A small wheel presses solder wire against a driven one. It turns on a 695 ball bearing (bore 5 mm, inner ring 7.6 mm across, 4 mm wide), which an M5 screw clamps to the face of a lever with about 2 kN.

Design the distance piece that goes on either side of that bearing, between it and the lever and between it and the screw's head. The wheel is 8 mm wide, centred on the bearing, and has an 11 mm hole on the lever side. It must run at least 0.5 mm clear of the lever. The head is 8.5 mm across. Only the inner ring may be touched. Flux fumes are about. Two per machine make 400 a year.

The wheel stands 2 mm proud of its bearing on each side, so a 3 mm long spacer gives it 1 mm of air to the lever.

The outside is 7.4 mm, just under the inner ring's 7.6 mm. The spacer therefore bears on almost the whole ring without touching the seal, and passes freely through the wheel's 11 mm hole. The bore is 5.2 mm, which slips over the M5 screw.

That leaves an area of 21.8 mm². The screw's 2 kN puts 92 MPa on it, which 303 stainless steel carries without yielding. It also resists the flux fumes without a coating that could flake into the bearing.

It is a plain tube, turned and parted off from bar, then tumbled to take off the burrs. Both ends are alike, so it can't be fitted the wrong way round.

The part in CadQuery (millimetres):

```python
"""Short spacer."""

import cadquery as cq

SPACER_D = 7.4
SPACER_BORE = 5.2
SHORT_SPACER = 3

result = (
    cq.Workplane("XY")
    .circle(SPACER_D / 2)
    .circle(SPACER_BORE / 2)
    .extrude(SHORT_SPACER)
)
```
